Inside a steering shaft's barrel, bored 35 mm, a core carries a bonded rubber layer that is 3 mm thick once squeezed. The core joins that rubber to a steel double-D tube of 25.4 by 20 mm. Take the core's inner end as datum: the barrel surrounds it up to 50 mm, the tube's end stands at 34 mm, and an 8 mm hardened pin is pressed through at 24 mm, square to the tube's flats. The pin takes over from the rubber above about 17 N m, up to 100 N m from the driver and 300 N m once. The tube must be fixed to the core for good, by a joint that can be made outside the barrel, and the slide behind it must be closed against grit. The yearly need is 20,000.

A 35 mm bore less 3 mm of rubber all round leaves a 29 mm round, 50 mm long. It is S355 bar, which welds well to the tube.

The metal stays solid where the pin crosses. With the pin bearing over the full 29 mm, the peak pressure at 300 N m is 6T/(dL²) = 6 × 300,000/(8 × 29²) = 270 MPa, below yield. A socket running through would leave only 1.7 mm of wall on the arcs. The solid end also shuts the slide.

The socket is a broached double-D, 25.6 by 20.1 mm. A 20 mm hole, drilled short and finished with a flat-bottomed drill, goes 3 mm deeper to take the broach's chips, and still leaves 3 mm to the pin's hole. An ordinary drill's point, 6 mm long, would break into the pin's hole if it were run to the full depth, so its tip must stop at the flat floor.

Two tongues, 13 mm wide, reach 16 mm past the barrel along the tube's flats. Their sides add 4 × 16 = 64 mm to the weld.

The model, in FreeCAD:

```python
"""Isolator sleeve. Solid where the pin crosses it, which also shuts the slide; the tube stands in a socket beyond."""

import FreeCAD as App
import Part
from FreeCAD import Vector

PIN_AT = 64
BARREL_END = 90
SLEEVE_START = 40
TUBE_START = 74
TUBE_DD = (25.4, 20)
SLEEVE_BORE = (25.6, 20.1)
SLEEVE_D = 29
CHIP_ROOM = 3
TONGUE_W, TONGUE_T, TONGUE_L, TONGUE_R = 13, 1.5, 16, 1
PIN_D = 8

Y = Vector(0, 1, 0)


def double_d(y, size, depth):
    flats = Part.makeBox(2 * size[0], depth, size[1], Vector(-size[0], y, -size[1] / 2))
    return Part.makeCylinder(size[0] / 2, depth, Vector(0, y, 0), Y).common(flats)


length, socket = BARREL_END - SLEEVE_START, BARREL_END + TONGUE_L - TUBE_START
socket_start = length + TONGUE_L - socket

# two tongues lengthen the weld
tongue_h = TUBE_DD[1] + 2 * TONGUE_T
tongues = Part.makeBox(
    TONGUE_W, TONGUE_L, tongue_h, Vector(-TONGUE_W / 2, length, -tongue_h / 2)
)
tongues = tongues.makeFillet(
    TONGUE_R,
    [e for e in tongues.Edges if abs(e.tangentAt(e.FirstParameter).y) > 0.99],
)
bore = Part.makeCylinder(
    TUBE_DD[1] / 2, socket + CHIP_ROOM, Vector(0, socket_start - CHIP_ROOM, 0), Y
)
pin_hole = Part.makeCylinder(
    PIN_D / 2, 2 * SLEEVE_D, Vector(0, PIN_AT - SLEEVE_START, -SLEEVE_D)
)

result = (
    Part.makeCylinder(SLEEVE_D / 2, length, Vector(0, 0, 0), Y)
    .fuse(tongues)
    .cut(bore)
    .cut(double_d(socket_start, SLEEVE_BORE, socket))
    .cut(pin_hole)
    .removeSplitter()
)
Part.show(result)
```
